The end pulley of a belt conveyor is a steel tube that turns on a standing axle. This part carries the tube on its bearing, one at each end.

- Tube: counterbored to 69 mm (H7), 22 mm deep from its end face. Behind that its bore is 56.1 mm.
- Bearing: sealed ball bearing 20 × 47 × 14 mm, its outer face 2 mm inside the tube's end.
- Axle: 25 mm thick on the inner side of the bearing.
- Load: the belt wraps half round the pulley at up to 1,330 N a strand, so 2 × 1,330 / 2 = 1,330 N radially at each end. Its direction stands still while tube and outer ring turn at about 175 rpm.
- A cover sheet stands 2 mm from the tube's end, so nothing may project.
- Sealed for life, in a dry, dusty hall.
- Quantity: 1,200 a year.

A ring has to bridge the step from a 47 mm bearing to a 69 mm tube seat and run true. It is all round surfaces, so I turn it, in free-cutting steel.

The outside is 69.04 mm, a press fit in the tube. At 22 mm long it fills the counterbore, rests on its floor and ends flush with the tube.

The bearing seat is 46.99 mm. The load stands still while the outer ring turns, and a loose ring would creep round in its seat, so this one is pressed in. The pressure is low: 1,330 N / (47 × 14 mm) = 2 MPa.

The seat is 16 mm deep, which puts the 14 mm bearing 2 mm inside the end. The remaining 6 mm form a floor with a 41 mm bore. That leaves a 3 mm shoulder to press the outer ring against, and 8 mm of air round the axle. Both press fits have lead-ins.

The part in build123d (millimetres):

```python
"""Pulley hub. Its z = 0 is its inner end, on the counterbore's floor; the tube's end face is at z = 22."""

from functools import cache
from build123d import *

FACE_W = 406
PULLEY_SEAT = 69
BEARING_D = 47
BEARING_Y = 187
HUB_L = 22
HUB_BORE = 41
LEAD_IN = 0.5
HUB_FLOOR = BEARING_Y - (FACE_W / 2 - HUB_L)
PRESS = 0.04
RING_PRESS = 0.01


def outline(points, plane=Plane.XZ, radius=0):
    """A closed outline. radius rounds all its corners; a third number in a point rounds that one."""
    with BuildSketch(plane) as sketch:
        with BuildLine():
            Polyline(*(point[:2] for point in points), close=True)
        make_face()
        if radius:
            fillet(sketch.vertices(), radius)
        for u, v, corner in (point for point in points if len(point) == 3):
            fillet(sketch.vertices().sort_by_distance((u, v))[0], corner)
    return sketch.sketch


def seat(d, bore, mouth, floor):
    """A counterbore with a lead-in, and a shoulder to press against."""
    return [(d / 2 + LEAD_IN, mouth), (d / 2, mouth - 2 * LEAD_IN), (d / 2, floor), (bore / 2, floor)]


def hub_rim():
    r = (PULLEY_SEAT + PRESS) / 2
    return [(r - LEAD_IN, HUB_L), (r, HUB_L - LEAD_IN), (r, 2 * LEAD_IN), (r - LEAD_IN, 0)]


HUB_SEAT = seat(BEARING_D - RING_PRESS, HUB_BORE, HUB_L, HUB_FLOOR)  # housing seat 6204


@cache
def make_pulley_hub():
    with BuildPart() as part:
        revolve(outline([*reversed(hub_rim()), *HUB_SEAT, (HUB_BORE / 2, 0)]), Axis.Z)
    return part.part


result = make_pulley_hub()
```
